The cap of a hanging lamp holder needs a threaded neck that joins it to the cord grip. Take the cap's outer top face as zero.

The cap is 1.21 mm thick there, with a 12.2 mm hole. Directly under it lies an earth tag, 1.52 thick, with the same hole; the neck must hold both for good and connect them electrically. From above comes the grip: a 15 mm shoulder that sits on the neck, and an M10 × 1 plastic stem 12 mm long, whose thread starts 1 mm below the shoulder. The stem should line the whole metal passage, because the cord's cores run through it. An M3 × 4 screw from the side has to lock the stem.

The hardest tug pulls cap and neck apart with 112 N. The neck is visible and must match a copper-coloured cap. We build 50,000 a year.

The joint has to be permanent, conductive and quick, so the neck is staked: a 12 mm spigot passes through cap and tag, and its end is spread to 13.6 mm. That calls for a ductile metal. I turn the neck from lead-free C260 brass bar and copper-plate it before staking.

The stem's 12 mm sets the height. With 8.5 above the cap, 1.21 and 1.52 through the sheets and 0.8 of staked rim, the passage is 12.03 long, so the plastic lines practically all of it.

The outside is 15 mm, flush with the grip's shoulder. The first 2 mm of the bore are opened to 10.2, to clear the unthreaded start of the stem. The M3 hole lies 4.5 above the cap, where the wall is 2.5 thick and gives five pitches of thread.

In the hardest tug the rim shears over π × 12 × 0.8 = 30 mm², at under 4 MPa.

The part in CadQuery (millimetres):

```python
"""Neck."""

import cadquery as cq

RUN = 0.2
EDGE = 0.4
STEM_D = 10
WALL = 1.21
ENTRY = 2
NECK_D = 15
NECK_H = 8.5
NECK_SCREW_D = 3
NECK_SCREW_Z = 4.5
SPIGOT_D = 12
STAKE_D = 13.6
STAKE_H = 0.8
TERMINAL_T = 1.52
staked = True

tail = STAKE_H * (STAKE_D**2 - STEM_D**2) / (SPIGOT_D**2 - STEM_D**2)

screw = (
    cq.Workplane("YZ")
    .center(0, NECK_SCREW_Z)
    .circle(NECK_SCREW_D / 2)
    .extrude(NECK_D)
)

result = (
    cq.Workplane("XY")
    .circle(NECK_D / 2)
    .extrude(NECK_H)
    .faces(">Z")
    .edges()
    .chamfer(EDGE)
    .faces("<Z")
    .workplane()
    .circle(SPIGOT_D / 2)
    .extrude(WALL + TERMINAL_T)
    .faces("<Z")
    .workplane()  # rim staked over cap and earth tag
    .circle((STAKE_D if staked else SPIGOT_D) / 2)
    .extrude(STAKE_H if staked else tail)
    .faces(">Z")
    .workplane()
    .cboreHole(STEM_D, STEM_D + RUN, ENTRY)
    .cut(screw)
)
```
